Wanted: the driven wheel for a toothed conveyor belt, 40 a year.

- Belt: T5, 25 mm wide, guided by other parts. One turn must move it 300 mm.
- The wheel runs in two ball bearings, 25 × 42 × 9, in housings on either side. The bearings' inner faces are 28 mm apart when both sit against their housings' shoulders. They must not be clamped endwise.
- Nothing may stand out beyond the bearings' outer faces.
- A hexagon shaft, 12 mm across flats, passes through and drives it. The shaft is pushed in from one side at assembly and must be able to slide.
- Torque up to 8 N m, 60 rpm, both directions, starting every few seconds.
- The housing leaves a radius of 51 mm for wheel and 2 mm belt together.

A travel of 300 mm a turn at 5 mm pitch means 60 teeth and an outside diameter of 94.6 mm. With the belt on it that is a radius of 49.3 mm, inside the 51 allowed. Toothed bar in this size can be bought in aluminium, so I saw it and turn the rest, with no gear cutting.

The toothed part is 26 mm wide for the 25 mm belt and has no flanges, as the belt is guided elsewhere. On each side a 30 mm shoulder touches only the bearing's inner ring. The shoulders are 27.7 mm apart, which leaves 0.3 mm of end play. The 25 mm journals end flush with the bearings' outer faces.

The hexagon is broached right through at 12.1 mm, so the shaft slides. Cones 15 mm wide at both ends guide it in. Around its corners the journals still have 5.5 mm of wall. Anodising protects the teeth from the belt's rubbing.

The model, in CadQuery:

```python
"""Drive pulley."""

import math
import cadquery as cq

SIDES = (1, -1)
cavity_w = 28
pulley_d, pulley_w, pulley_teeth = 94.6, 26, 60
gap_w, gap_depth, gap_angle, gap_tip_r, gap_root_r = 2.96, 1.25, 50, 0.6, 0.4  # T5 groove, DIN 7721-2 form SE
journal_d = 25
seat_w = 9
shoulder_d = 30
pulley_float = 0.3  # end play, so that the housings don't clamp the bearings
shoulder_y = (cavity_w - pulley_float) / 2
journal_end = shoulder_y + seat_w
shaft_af = 12
shaft_mouth = 15


def hexagon(af, z, length):
    return cq.Workplane("XY", origin=(0, 0, z)).polygon(6, af / math.cos(math.radians(30))).extrude(length)


def turned(profile):
    """(diameter, z) corners, revolved about Z."""
    return cq.Workplane("XZ").polyline([(d / 2, z) for d, z in profile]).close().revolve(360, (0, 0, 0), (0, 1, 0))


def both_halves(corners):
    """A symmetric outline from its right half."""
    return [*corners, *[(-u, v) for u, v in reversed(corners)]]


def lead_in(d, at, along, size=0.5):
    return cq.Workplane(obj=cq.Solid.makeCone(d / 2 + size, d / 2 - 0.2, size + 0.2, cq.Vector(*at), cq.Vector(*along)))


pulley_half = [(shoulder_d, pulley_w / 2), (shoulder_d, shoulder_y), (journal_d + 0.01, shoulder_y),
               (journal_d + 0.01, journal_end - 0.5), (journal_d - 1, journal_end)]  # journal 25 k6


def toothed_bar():
    rim, spread = pulley_d / 2, math.tan(math.radians(gap_angle / 2))
    first_gap = 180 / pulley_teeth
    over = 1  # the cutter runs out past the rim
    gap = (
        cq.Workplane("XY")
        .polyline(both_halves([(gap_w / 2 - gap_depth * spread, rim - gap_depth), (gap_w / 2 + over * spread, rim + over)]))
        .close()
        .extrude(pulley_w / 2 + 1, both=True)
        .val()
    )
    gaps = cq.Workplane("XY").polarArray(0, first_gap, 360, pulley_teeth).eachpoint(lambda loc: gap.moved(loc))
    return (
        cq.Workplane("XY")
        .circle(rim)
        .extrude(pulley_w / 2, both=True)
        .rotate((0, 0, 0), (0, 0, 1), first_gap)  # the seam falls in a gap
        .cut(gaps)
        .edges("|Z")
        .filter(lambda e: math.hypot(e.Center().x, e.Center().y) > rim - 0.1)
        .fillet(gap_tip_r)
        .edges("|Z")
        .filter(lambda e: math.hypot(e.Center().x, e.Center().y) < rim - gap_depth + 0.1)
        .fillet(gap_root_r)
    )


end = journal_end
piece = toothed_bar().union(
    turned([(0, -end), *[(d, -z) for d, z in reversed(pulley_half)], *pulley_half, (0, end)])
)
for s in SIDES:
    piece = piece.cut(lead_in(shaft_af, (0, 0, s * end), (0, 0, -s), (shaft_mouth - shaft_af) / 2))
piece = piece.cut(hexagon(shaft_af + 0.1, -end, 2 * end))

result = piece
```
